A 612 g quadcopter lands on rough grass, sometimes sliding forward, and this is its left-hand landing gear. It fastens under a flat floor with two M2.5 × 6 screws, 98 mm apart along the aircraft and 9 mm left of its centreline; 1.5 mm of plate and a 1.5 mm nut lie above the joint. The floor's underside has to stand about 38 mm above the ground. In the worst landing this side alone takes 30 N. We build 5,000 aircraft a year, each with one of these.

Grass and hard landings call for a part that gives and springs back, so it is moulded in unfilled PA6, runner and legs in one.

The runner is a 4.6 mm round bar, 155 mm long and 45 mm out from the centreline. Its front end curves up by 38° so that it slides over grass. Two blade legs, 10.4 × 3.2 mm, lean 35° and bend into flat tabs under the floor.

Each leg takes 15 N. At the bend the lever is 28 mm, so stress is 15 × 28 / 14.5 = 29 MPa, against about 40 MPa yield for moist nylon. The bend's middle line has an 8 mm radius, and a web with rounded corners blends each leg into the runner.

The 3.2 mm tab, the plate and the nut add up to 6.2 mm, which suits the 6 mm screws. The tab holes are 2.7 mm.

The part in CadQuery (millimetres):

```python
"""Left skid."""

import math
import cadquery as cq

BELLY = 37.8
M25_CLEAR = 2.7
RUNNER_D, RUNNER_Y, HEEL_X, TOE_X, TOE_R, TOE_ANGLE, TOE_TIP = 4.6, 45, 61.5, -70, 28, 38, 8
LEG_X, LEG_W, LEG_T, LEG_LEAN, LEG_RAKE, LEG_BEND, LEG_BLEND = (-54.6, 43.4), 10.4, 3.2, 35, 4.6, 8, 3.5
RUNNER_END = 1.8
TAB_END, TAB_SCREW_Y = 4.5, 9


def polar(r, angle):
    return r * math.cos(math.radians(angle)), r * math.sin(math.radians(angle))


SKID_SCREWS = [(x + LEG_RAKE, TAB_SCREW_Y) for x in LEG_X]


def leg_line():
    """The middle line of the right skid's legs in (y, z): foot, start and end of the bend, end of the tab."""
    foot, top, lean = cq.Vector(RUNNER_Y, RUNNER_D / 2), BELLY - LEG_T / 2, math.radians(LEG_LEAN)
    knee = cq.Vector(foot.x - (top - foot.y) * math.tan(lean), top)
    turn = LEG_BEND * math.tan(math.pi / 4 - lean / 2)
    return foot, knee + (foot - knee).normalized() * turn, knee - cq.Vector(turn, 0), cq.Vector(TAB_END, top)


def runner_line():
    """The middle line of the runner in (x, z): heel, start and end of the toe's bend, tip."""
    z, (along, up) = RUNNER_D / 2, polar(1, TOE_ANGLE)
    bent = cq.Vector(TOE_X - TOE_R * up, z + TOE_R * (1 - along))
    return cq.Vector(HEEL_X, z), cq.Vector(TOE_X, z), bent, bent + cq.Vector(-along, up) * TOE_TIP


def blade_section():
    """The section of a leg: a flat blade with rounded edges."""
    w, t = LEG_W / 2, LEG_T / 2
    half = [(w - 1.5, -t), (w, -0.5), (w, 0.5), (w - 1.5, t)]
    points = half + [(-x, y) for x, y in half[::-1]]
    return (
        cq.Sketch()
        .polygon(points + points[:1])
        .vertices(">X or <X")
        .fillet(0.6)
        .reset()
        .vertices(">Y or <Y")
        .fillet(2)
        .reset()
    )


def web_section(slope):
    """The web at the foot of a leg, which blends the leg into the runner."""
    r, w = RUNNER_D / 2 - 0.5, LEG_W / 2 - 0.7
    points = [
        (-w - 6, 0),
        (w + 6, 0),
        (w + 6, r),
        (w + slope * r, r),
        (w + slope * 9, 9),
        (-w + slope * 9, 9),
        (-w + slope * r, r),
        (-w - 6, r),
    ]
    return (
        cq.Sketch()
        .polygon(points + points[:1])
        .vertices(cq.selectors.BoxSelector((-w - 1, r - 0.5, -1), (w + 1, r + 0.5, 1)))
        .fillet(LEG_BLEND + 1)
        .reset()
    )


def skid_moulding():
    """The right skid before its tabs are drilled: a round runner, and two blade legs that bend into tabs."""
    foot, bend, level, end = leg_line()
    heel, toe, bent, tip = runner_line()
    length = (bend - foot).Length
    along = (bend - foot).normalized()
    rise = cq.Vector(0, along.x, along.y)

    path = (
        cq.Workplane("XZ", origin=(0, RUNNER_Y, 0))
        .moveTo(heel.x, heel.y)
        .lineTo(toe.x, toe.y)
        .tangentArcPoint((bent.x, bent.y), relative=False)
        .lineTo(tip.x, tip.y)
    )
    skid = (
        cq.Workplane(cq.Plane(origin=(heel.x, RUNNER_Y, heel.y), xDir=rise, normal=(-1, 0, 0)))
        .circle(RUNNER_D / 2)
        .sweep(path)
        .faces(">X or <X")
        .edges()
        .fillet(RUNNER_END)
    )

    blade = blade_section()
    web = web_section(LEG_RAKE / length)
    for x in LEG_X:
        low, high = cq.Vector(x, foot.x, foot.y), cq.Vector(x + LEG_RAKE, bend.x, bend.y)
        leg = (
            cq.Workplane(cq.Plane(origin=low, xDir=(1, 0, 0), normal=rise))
            .placeSketch(blade, blade.moved(cq.Location(cq.Vector(LEG_RAKE, 0, length))))
            .loft(ruled=True)
        )
        elbow = (
            cq.Workplane(cq.Plane(origin=high, xDir=(1, 0, 0), normal=rise))
            .placeSketch(blade)
            .revolve(90 - LEG_LEAN, (0, -LEG_BEND, 0), (1, -LEG_BEND, 0))
        )
        tab = (
            cq.Workplane("XZ", origin=(x + LEG_RAKE, level.x, level.y))
            .placeSketch(blade)
            .extrude(level.x - end.x)
        )
        blend = (
            cq.Workplane(cq.Plane(origin=low, xDir=(1, 0, 0), normal=cq.Vector(1, 0, 0).cross(rise)))
            .placeSketch(web)
            .extrude(1.1, both=True)
        )
        skid = skid.union(leg).union(elbow).union(tab).union(blend)
    return skid


def make_right_skid():
    holes = (
        cq.Workplane("XY", origin=(0, 0, BELLY))
        .pushPoints(SKID_SCREWS)
        .circle(M25_CLEAR / 2)
        .extrude(-LEG_T)
    )
    return skid_moulding().cut(holes)


result = make_right_skid().mirror("XZ")
```
